A thermal camera looks out through the front of a robot's sensor head, and its opening needs a frame that holds the infrared window. Two a year.

The datum is the case's outer face, with z outward along the lens axis. The case wall is 2.5 mm thick and has a 36 mm hole. The lens barrel is 25 mm in diameter and ends at z -4. Nothing may cover it or touch it. The window is a germanium disc, 30 mm across and 2 thick. It is brittle and expensive, so it mustn't be the first thing that a rock touches.

Around the hole there is little flat face. The case's top edge is 24 mm above the axis and rounded by 2 mm, so the flat ends at 22. A camera port begins 24.5 mm below the axis.

Dripping water and dust must stay out of the case. Apart from knocks there is no load.

The frame must centre itself in the hole, seat the disc and stand proud of it. One stepped ring does all three. I have it sintered in PA12 and painted, since two a year justify no tooling, and the nylon gives a little where a brittle frame would pass a knock to the germanium.

A 35.7 mm spigot fills the wall's full 2.5 mm and centres the ring. Outside, a 45 mm flange covers the hole's edge by 4.5 mm. Less the 0.5 mm chamfer on its back, that gives the glue a joint 4 mm wide against water, which just stays on the flat below the case's top edge. It still clears the port below by 2 mm.

The disc lies in a 30.3 mm recess that starts at z -1, on a ledge with a chamfered inner edge, which carries the outer 1.5 mm of the disc, and is glued there. Its face ends at z 1 and the rim at 6, so a flat rock meets the rim first. For that alone a ledge at z 3 would do, with the disc 1 mm below the rim, but a round stone less than about 245 mm across would then touch the disc before the rim. As it is, the disc lies 5 mm below the rim and still 3 mm ahead of the barrel, and only sharp corners and stones under about 54 mm can reach it first. Those stay a risk, since a grille would cover the lens. The opening behind the disc is 26 mm, more than the lens barrel, and the ring's inner end stays 1.5 mm ahead of it.

The model, in build123d:

```python
"""Lens bezel. The lines on turret, boom, tool and cables belong to other parts of the robot and don't shape it."""

import math
from build123d import *

BOARD_T = 1.6
DECK_TOP = 348
TURRET_AT = (-660, 105)
BASE_H = 108
TURRET_Z = DECK_TOP + BASE_H + 2
TURRET = Pos(*TURRET_AT, TURRET_Z)  # the turret plate's underside
SHOULDER_X = -40
SHOULDER_Z = 72
BOOM_ANGLE = 21
BOOM = TURRET * Pos(SHOULDER_X, 0, SHOULDER_Z) * Rot(0, -BOOM_ANGLE, 0)
SWIVEL = (604, 2)
TOOL_ANGLE = 7
TOOL = BOOM * Pos(SWIVEL[0], 0, SWIVEL[1]) * Rot(0, BOOM_ANGLE - TOOL_ANGLE, 0)
TOOL_L = 107
TOOL_W = 100
TOOL_FLOOR = -87
SOUNDER_AT = (-28, 0, -76)
MICROPHONE = (5, -28)
GAP_RANGER = Plane((15, 30, -61), (1, 0, 0), (0, 0, -1))
HEAD_WALL = 2.5
LENS_D = 36


def outline(points, plane=Plane.XY, radius=0):
    with BuildSketch(plane) as shape:
        with BuildLine():
            Polyline(*points, close=True)
        make_face()
        if radius:
            fillet(shape.vertices(), radius)
    return shape.sketch


def turned(outside, inside=None, edge=0.5):
    """Half a section for revolve. Each side reads: start z, then (diameter, up to z) for each step. Projecting corners, those in the bore too, are chamfered by edge unless a side is too short."""
    def corners(steps):
        starts = [steps[0], *(z for _, z in steps[1:])]
        return [Vector(d / 2, z) for (d, end), start in zip(steps[1:], starts) for z in (start, end)]

    ring, points = corners(outside) + corners(inside or (outside[0], (0, outside[-1][1])))[::-1], []
    for a, b, c in zip(ring[-1:] + ring, ring, ring[1:] + ring[:1]):
        broken = b.X > 0 and (b - a).cross(c - b).Z > 0 and min((b - a).length, (c - b).length) > 2.4 * edge > 0
        points += [b + (a - b).normalized() * edge, b + (c - b).normalized() * edge] if broken else [b]
    return outline(points, Plane.XZ)


HERE = Location()


def spot(place, *point):
    return [round(c, 3) for c in (place * Pos(*point or (0, 0, 0))).position]


CABLES = []
RED, DARK, GREY, PALE, WHITE, GREEN, TEAL, YELLOW, BLUE = (f"{colour} plastic" for colour in ("#c0282c", "#1c1c1e", "#8c8a80", "#b9c4dc", "#e6e6e0", "#2f9a58", "#2a8f9a", "#d9b81e", "#2a62b8"))


def cable(d, finish, *route, bend=3.5):
    """A cable along corners, which it rounds with a radius of bend diameters. A word names the body that carries the next corners, a place gives their coordinates."""
    body, place, corners = "hull", HERE, []
    for item in route:
        if isinstance(item, str):
            body = item
        elif isinstance(item, Location):
            place = item
        else:
            corners.append((body, Vector(spot(place, *item))))
    runs = [b - a for (_, a), (_, b) in zip(corners, corners[1:])]
    wanted = [0, *(bend * d * math.tan(math.radians(a.get_angle(b)) / 2) for a, b in zip(runs, runs[1:])), 0]
    through = []
    for k, run in enumerate(runs):
        share, way = min(1, run.length / (wanted[k] + wanted[k + 1] or 1)), run.normalized()
        ends = [(corners[k][0], corners[k][1] + way * wanted[k] * share), (corners[k + 1][0], corners[k + 1][1] - way * wanted[k + 1] * share)]
        through += [[on, [round(c, 1) for c in point], [round(c, 3) for c in way]] for on, point in ends[:1 if (ends[1][1] - ends[0][1]).length < 2 else 2]]
    through[-1][1] = [round(c, 1) for c in corners[-1][1]]
    CABLES.append({"d": d, "finish": finish, "through": through})


for start, *corners in (((-14, 8), (-14, 8, -52), (-10, 17, -52), (14, 17, -52), (21, 8.7, -52)), ((-14, -22), (-14, -22, -64), (*MICROPHONE, -64), (*MICROPHONE, TOOL_FLOOR + 7)), ((-14, -8), (-13, -8, -35.2)),
                        ((-24, -30), (-24, -30, -36), (3, -34, -36), (3, -TOOL_W / 2, -36)), ((-24, 30), (-24, 30, -46), (34, 26, -36), (45, 12, -36), (TOOL_L / 2, 12, -36)),
                        ((-33, -30), (-33, -30, -48), (-18, 26, -48), tuple(GAP_RANGER.origin + (0, 0, 13)), tuple(GAP_RANGER.origin))):  # solenoid, microphone, servo, range sensors
    cable(2, RED, "tool", TOOL, (*start, SOUNDER_AT[2] + BOARD_T), *corners)
for start, *corners in (((-14, 10.5), (-14, 10.5, -48), (-10, 17, -48), (14, 17, -48), (21, 8.7, -48)), ((-14, -10.5), (-13, -10.5, -35.2))):  # returns of solenoid and servo
    cable(2, DARK, "tool", TOOL, (*start, SOUNDER_AT[2] + BOARD_T), *corners)

with BuildPart() as bezel:
    revolve(turned((-HEAD_WALL, (LENS_D - 0.3, 0), (45, 6)), (-HEAD_WALL, (26, -1), (30.3, 6))), Axis.Z)  # the ledge lies deep, to keep stones off the window

result = bezel.part
```
